Ten control ropes leave a manipulator's round gear housing. Each must be turned toward its own shoulder wheel, and a drive shaft needs steadying in the middle.

Datum: the housing's open end and axis.
- Housing: 188 mm bore; three countersunk M6 holes 33 mm inside, at 30°, 150° and 270°.
- Shaft bearing: 30 × 55 × 13 mm, centred 33 mm inside, about 4.5 kN radial.
- Ropes: up to 2 mm (the first four 1.5 mm) and 700 N. Each bends 60 mm inside and heads for a point 255 mm outside (x, y):
 (−8, 77) to (−5, 30); (−7, −60) to (−3, −30); (18, 64) to (13, 30); (21, −41) to (15, −30); (−17, 53) to (1, 30); (0, −61) to (3, −30); (26, 61) to (19, 30); (22, −33) to (21, −30); (14, 57) to (7, 30); (6, −74) to (9, −30).
- In the same order, the ropes arrive from points 155 mm inside: (−80, −17); (−55, −61); (−55, 61); (−80, 17); (80, −17); (55, −61); (55, 61); (80, 17); (25, −78); (−25, −78).
- The shoulder wheels swing 30° either way about the housing's axis, and the points outside turn with them; those above are for mid-swing.
- Bought pulleys: 12 mm pitch radius, on 10 mm press-in stems.
- No rope may rub.
- 60 a year.

One disc can carry both the pulleys and the bearing. It is turned from 6061 aluminium, 187.9 mm across to slide into the housing, with a 54.98 mm bore that grips the bearing. The shaft's 4.5 kN passes through the disc into the housing wall. The 14 mm thickness holds the 13 mm bearing and gives room for three M6 threads in the rim.

The pulleys stand 20 mm off the disc on the side where the ropes arrive. Each stem hole is reamed parallel to the rope that leaves its pulley, which leans by up to about 8.5°. In mid-swing the rope then leaves in the plane of the pulley's groove; at full swing it leaves up to 3.4° off that line.

Beside each stem, 12 mm away and parallel to it, a hole lets the rope through: 7 mm for the ropes that bend at (26, 61) and (22, −33), and 6 mm for the other eight. In mid-swing a 2 mm rope has at least 2 mm of room all round. At full swing the rope that bends at (22, −33) moves 2.05 mm aside at the disc's far face, 34 mm past its bend, so it would rub on a 6 mm hole; the one at (26, 61) would clear by only 0.02 mm. Their 7 mm holes leave at least 0.4 mm. The other eight ropes keep at least 0.2 mm. At the far face, 0.8 mm of metal is left between the holes of the ropes that bend at (22, −33) and (21, −41); it only parts the two. The leaning holes are drilled after turning, on a tilting table.

The model, in CadQuery:

```python
"""Master guide plate. z runs out of the housing along its axis, and the housing's open end is at z = 455."""

import cadquery as cq

EDGE = 0.5  # lead-in chamfer
SLIP, NIP = 0.1, 0.02  # off a spigot; off a bore that grips a bearing
PITCH = {3: 0.5, 4: 0.7, 5: 0.8, 6: 1, 8: 1.25, 10: 1.5, 12: 1.75, 16: 2}
HOUSING_D, HOUSING_BORE = 212, 188
SLAVE_HOUSING_Z = 415
SHAFT_R = 46
Y_BEARING = (30, 55, 13)
STATIONS = {"wrist A": 210, "wrist B": 150, "grip": 330, "Z": 30, "azimuth": 270}
MITRE_BACK = 20.5
CAPSTAN_R = 25
CAPSTAN_TOP = 43.5
LEAD_Z = 280
GUIDE_Z = SLAVE_HOUSING_Z
GUIDE_T = 14
POST_D = 10
POST_H = 20
ROPE_HOLE = 6
WIDE_ROPE_HOLE = 7  # for the Z loop's two ropes, which swing furthest aside
GUIDES = [((-8, 77), (-7, -60)), ((18, 64), (21, -41)), ((-17, 53), (0, -61)), ((26, 61), (22, -33)), ((14, 57), (6, -74))]
SLEEVE_Z = (470, 565)
FORK_T = 20
FORK_L = 125
SHEAVE_R = 30
SHEAVE_W = 6
BANK_X = -13
MASTER_SHEAVES = (1, 4, 2, 5, 3)  # each loop's place along the shoulder axle; place 0 holds a spacer
SMALL_R = 12
PIN_Z = SLEEVE_Z[1] + FORK_T + FORK_L


def rope_plane(k):
    """Where a motion's loop crosses the shoulder."""
    return BANK_X + SHEAVE_W * (MASTER_SHEAVES[k] + 0.5)


def upper_side(angle):
    """The side of its capstan, along the station's y, from which a loop's upper run leaves."""
    return -1 if 90 < angle < 270 else 1


def guide_plane(k, angle, side):
    """The guide pulley of a run, with z along its post and the straight rope through the origin."""
    turn = cq.Location((0, 0, 0), (0, 0, 1), angle)
    leaves = cq.Location((SHAFT_R + (MITRE_BACK + CAPSTAN_TOP) / 2, upper_side(angle) * side * CAPSTAN_R, LEAD_Z + POST_H))
    start = cq.Vector(*(turn * leaves).toTuple()[0])
    end = cq.Vector(*GUIDES[k][side < 0], GUIDE_Z - POST_H)
    back = (end - cq.Vector(rope_plane(k) - side, side * SHEAVE_R, PIN_Z)).normalized()
    return cq.Plane(origin=end, xDir=back.cross(end - start).cross(back), normal=back)


plate = (
    cq.Workplane("XY", origin=(0, 0, GUIDE_Z))
    .circle((HOUSING_BORE - SLIP) / 2)
    .circle((Y_BEARING[1] - NIP) / 2)
    .extrude(GUIDE_T)
    .edges("%CIRCLE")
    .chamfer(EDGE)
)

for k, (motion, angle) in enumerate(STATIONS.items()):
    rope_d = WIDE_ROPE_HOLE if motion == "Z" else ROPE_HOLE
    for side in (1, -1):
        plane = guide_plane(k, angle, side)
        post_hole = (
            cq.Workplane(plane)
            .workplane(offset=3 - POST_H)
            .moveTo(-2 * SMALL_R + SMALL_R, 0)
            .circle(POST_D / 2)
            .extrude(-(GUIDE_T + 6))
        )
        rope_hole = (
            cq.Workplane(plane)
            .workplane(offset=1 - POST_H)
            .circle(rope_d / 2)
            .extrude(-(GUIDE_T + 3))
        )
        plate = plate.cut(post_hole).cut(rope_hole)

# A blind thread is drilled three pitches deeper.
size, depth = 6, 14
mouth = HOUSING_D / 2 - 12
drill_r = (size - PITCH[size]) / 2
drill_end = mouth - depth - 3 * PITCH[size]
screw_hole = (
    cq.Workplane("XY", origin=(0, 0, GUIDE_Z + GUIDE_T / 2))
    .polyline([
        (mouth + SLIP, 0),
        (mouth + SLIP, size / 2),
        (mouth - depth, size / 2),
        (mouth - depth, drill_r),
        (drill_end, drill_r),
        (drill_end - 0.6 * drill_r, 0),
    ])
    .close()
    .revolve(360, (0, 0), (1, 0))
)
for angle in (30, 150, 270):
    plate = plate.cut(screw_hole.rotate((0, 0, 0), (0, 0, 1), angle))

result = plate
```
